The body carries five cutting inserts on an end mill and drives them. Datum: axis and rear end, z toward the nose, mm.

- Holder: 25.4 h6 shank, z 0 to 60. Its screws need flats in line, 23.3 across, at z 0 to 12.7 and 22.45 to 35.55, with 45° ends.
- Inserts, every 72°: centre at z 102.05, 12.45 outward, 1.85 ahead. The hole points along the cut, leaning 8° to the nose; the rear end turns 2° inward. Size 6 × 11.6, 3.18 between seats, 18.5° vee ends. Front inner and rear outer corners stand 0.56 below the seat.
- Screws: M2.5, conical head, reaching 5 below the seat.

Each insert takes 2,200 N along the cut and 1,400 N toward the shank; the nose takes 3,000 N sideways. Stay inside the edges' sweep: 31.75 across, z 107.95. Chips and coolant everywhere. 2,000 a year.

Small, heavily loaded seats ask for hard steel, and five of them must run true to the shank. I take 450 HB bar, turn it, grind the shank between centres, then mill the whole head in one clamping on that shank. No hardening follows to move the pockets.

A 24.8 mm neck gives the wheel run-out. It is also the weakest section in bending: 3,000 N × 47 mm / 1,497 mm³ = 94 MPa. The head is 30.8 mm across, about 0.5 mm inside the sweep on each side.

Each pocket has a floor, a side wall and a rear wall at the insert's 18.5°. Reliefs 2 mm wide free the two low corners. A 1.5 mm drilled undercut rounds the tooth's root along the side wall.

The tapped hole is 0.15 mm off centre, so the conical head pulls the insert to both walls. Its counterbore, 2.8 mm across and 2 mm deep, lets the screw lean and leaves 3 mm of thread engaged.

CAD program (build123d, mm):

```python
"""Body."""

from math import cos, radians, sin, tan
from build123d import *

LENGTH = 107.95
SHANK_D, END_CHAMFER = 25.4, 1  # 1 inch side-lock (Weldon) shank, h6, ASME B94.19
FLAT_AT, FLAT_L, REAR_FLAT_L, FLAT_DEPTH = 29, 13.1, 12.7, 2.1  # its two flats, with 45 degree ends
NECK_D, NECK_Z, NECK_LEAD, NECK_R = 24.8, 60, 1, 2.5  # run-out for the grinding wheel
HEAD_D, HEAD_Z = 30.8, 66.5
SHOULDER_Z = HEAD_Z - (HEAD_D - NECK_D) / 2  # foot of the 45 degree shoulder
NOSE_D, NOSE_Z = 18.5, LENGTH - 1.4
CREST_D, CREST_Z = 25.6, NOSE_Z + 0.2
RIM_R, RIM_Z = 0.5, NOSE_Z - 0.2
EDGE_BREAK = 0.2  # on the rims of the gullets
DISH_D, DISH_Z = 8.5, NOSE_Z - 0.2
CENTRE_D, CENTRE_MOUTH, DRILL_POINT = 2, 3, 140  # 60 degree centre hole in the nose
CENTRE_DEPTH = 4  # and the same hole in the rear end
CONE = 60  # of the centre holes, the insert's countersinks and the screw's head
INSERT_W, INSERT_L, INSERT_T = 6, 11.6, 3.18
FACET = 18.5
TIP_R = 0.8
HALF, SEAT = INSERT_W / 2, INSERT_T / 2
APEX = INSERT_L / 2 + TIP_R / cos(radians(FACET)) - TIP_R  # where two facets would meet
SCREW_D = 2.5
SCREW_L = 8
TEETH, FIRST_TOOTH = 5, 48
INSERT_AT = (12.45, 1.85, LENGTH - 5.9)
AXIAL_TILT, BACK_TAPER = 8, 2  # the back taper keeps the insert's rear corner off the wall of the cut
GULLET_WALL, GULLET_FLOOR, GULLET_STRAIGHT, GULLET_H = -3.3, 1.1, 6.8, 14
SWEEP_R, SWEEP, ROOT_R = 14, 65, 1.5
POCKET_R, FLOOR_R = 1.75, 0.2
WALL_END, WALL_RELIEF = 3.2, 0.3  # the side wall falls away before the spare corner
UNDERCUT_D, UNDERCUT_END = 1.5, (-2.6, 1.2, -1.3)  # a hole drilled from the nose rounds the tooth's root along the side wall
RELIEF_W = 2  # of the reliefs that free the idle edges
REAR_RELIEF = (4.2, -1.65), (5, -1.65)  # y and z of its two centres
REAR_RELIEF_X = 0  # the centre of its round floor
SLOT_FROM, SLOT_TO = (10.2, -0.2), (16.5, 0.6)  # the front relief, placed from the body's axis like INSERT_AT
SLOT_Z, CORNER_Z = NOSE_Z - 0.6, NOSE_Z - 2  # its floor, and the deeper end under the raised corner
DRAW, DRAW_WAY = 0.15, 135 - FACET / 2  # the tapped hole lies off centre, so the screw draws the insert to both walls
COUNTERBORE_D, COUNTERBORE_L = 2.8, 2  # leaves the screw free to lean
EXIT_D = 3.2  # countersink where the tapped hole comes out in the next gullet
OPEN = 7  # how far the cuts run out from the insert's centre


def cone_height(large, small, angle=CONE):
    return (large - small) / 2 / tan(radians(angle / 2))


def facet_y(x):
    """The outer facet at the insert's rear end, and the pocket wall that bears on it."""
    return APEX - x * tan(radians(FACET))


TOOTH_ANGLES = [FIRST_TOOTH + 360 / TEETH * i for i in range(TEETH)]
GULLETS = [Rot(0, 0, angle) * Pos(INSERT_AT) * Rot(AXIAL_TILT - 90, 0, 0) for angle in TOOTH_ANGLES]
POCKETS = [place * Rot(0, 0, BACK_TAPER) for place in GULLETS]
TAPPED_AT = (DRAW * cos(radians(DRAW_WAY)), DRAW * sin(radians(DRAW_WAY)))
EXIT_AT = Axis(GULLETS[0].inverse() * POCKETS[1] * Pos(TAPPED_AT)).intersect(Plane.YZ.offset(GULLET_WALL))  # of the tooth ahead


def make_gullet():
    with BuildPart() as gullet:
        with BuildSketch(Plane.XY.offset(GULLET_FLOOR)):
            with BuildLine():
                wall = Line((GULLET_WALL, -OPEN), (GULLET_WALL, GULLET_STRAIGHT))
                run_out = JernArc(wall @ 1, wall % 1, SWEEP_R, -SWEEP)
                Polyline(run_out @ 1, (OPEN, (run_out @ 1).Y), (OPEN, -OPEN), wall @ 0)
            make_face()
        extrude(amount=GULLET_H)
        floor = gullet.faces().sort_by(Axis.Z)[0]
        fillet(floor.edges().sort_by(Axis.X)[0], ROOT_R)
    return gullet.part


def make_pocket_outline():
    corner = -HALF - WALL_RELIEF
    with BuildSketch() as outline:
        Polygon((-HALF, -OPEN), (OPEN, -OPEN), (OPEN, facet_y(OPEN)), (corner, facet_y(corner)), (-HALF, WALL_END), align=None)
        fillet(outline.vertices().sort_by(Axis.Y)[-1], POCKET_R)
    return outline.sketch


def make_pocket():
    outline = Pos(0, 0, -SEAT) * make_pocket_outline()
    with BuildPart() as pocket:
        extrude(outline, amount=2 * INSERT_T)
        fillet(pocket.edges().group_by(Axis.Z)[0], FLOOR_R)
        with BuildSketch(), Locations(TAPPED_AT):
            Circle(COUNTERBORE_D / 2)
        extrude(amount=-SEAT - COUNTERBORE_L)
        with BuildSketch(), Locations(TAPPED_AT):
            Circle(SCREW_D / 2)  # M2.5, tapped through the tooth
        extrude(amount=-SCREW_L - INSERT_T)
    return pocket.part


def make_side_cuts():
    """The pocket's rear relief and undercut, and the countersink in the gullet's wall."""
    with BuildPart() as cuts:
        with BuildSketch(Plane.YZ.offset(REAR_RELIEF_X)) as slot:
            SlotArc(Edge.make_line(*REAR_RELIEF), RELIEF_W)
        extrude(amount=OPEN)
        middle = Plane((REAR_RELIEF_X, *REAR_RELIEF[0]))
        revolve(split(slot.sketch, middle, mode=Mode.PRIVATE).faces(), Axis(middle.origin, middle.y_dir), -180)
        with BuildSketch(Plane(UNDERCUT_END, z_dir=(0, -1, 0))):
            Circle(UNDERCUT_D / 2)
        extrude(amount=OPEN)
        with Locations(Pos(EXIT_AT) * Rot(0, 90, 0)):
            Cone(0, EXIT_D, EXIT_D)  # 90 degrees, its middle in the wall's face
    return cuts.part


cone, pilot = cone_height(CENTRE_MOUTH, CENTRE_D), CENTRE_DEPTH - cone_height(CENTRE_D, 0, DRILL_POINT)
gullet, pocket, side_cuts = make_gullet(), make_pocket(), make_side_cuts()
with BuildPart() as body:
    with BuildSketch(Plane.XZ) as profile:
        Polygon(
            (0, CENTRE_DEPTH), (CENTRE_D / 2, pilot), (CENTRE_D / 2, cone), (CENTRE_MOUTH / 2, 0),
            (SHANK_D / 2 - END_CHAMFER, 0), (SHANK_D / 2, END_CHAMFER), (SHANK_D / 2, NECK_Z),
            (NECK_D / 2, NECK_Z + NECK_LEAD), (NECK_D / 2, SHOULDER_Z), (HEAD_D / 2, HEAD_Z),
            (HEAD_D / 2, RIM_Z), (CREST_D / 2, CREST_Z), (NOSE_D / 2, NOSE_Z), (DISH_D / 2, NOSE_Z), (CENTRE_MOUTH / 2, DISH_Z),
            (CENTRE_D / 2, DISH_Z - cone), (CENTRE_D / 2, DISH_Z - pilot), (0, DISH_Z - CENTRE_DEPTH),
            align=None)
        fillet(profile.vertices().group_by(Axis.X)[-1].sort_by(Axis.Y)[-1], RIM_R)
        fillet(profile.vertices().sort_by_distance((NECK_D / 2, SHOULDER_Z))[0], NECK_R)
    revolve(axis=Axis.Z)
    with BuildSketch(Plane.YZ):
        for middle, length in ((FLAT_AT, FLAT_L), (0, 2 * REAR_FLAT_L)):
            with Locations((SHANK_D / 2, middle)):
                Trapezoid(length + 4 * FLAT_DEPTH, 2 * FLAT_DEPTH, 45, rotation=90)
    extrude(amount=SHANK_D, both=True, mode=Mode.SUBTRACT)
    blank, gullets = body.part, [place * gullet for place in GULLETS]
    add(gullets, mode=Mode.SUBTRACT)
    fillet(new_edges(blank, *gullets, combined=body.part), EDGE_BREAK)
    with Locations(*POCKETS):
        add(pocket, mode=Mode.SUBTRACT)
    with Locations(*GULLETS):
        add(side_cuts, mode=Mode.SUBTRACT)
    with BuildSketch(Plane.XY.offset(SLOT_Z)), PolarLocations(0, TEETH, FIRST_TOOTH):
        SlotArc(Edge.make_line(SLOT_FROM, SLOT_TO), RELIEF_W)
    extrude(amount=LENGTH - SLOT_Z, mode=Mode.SUBTRACT)
    with BuildSketch(Plane.XY.offset(CORNER_Z)), PolarLocations(0, TEETH, FIRST_TOOTH), Locations(SLOT_FROM):
        Circle(RELIEF_W / 2)
    extrude(amount=SLOT_Z - CORNER_Z, mode=Mode.SUBTRACT)

result = body.part
```
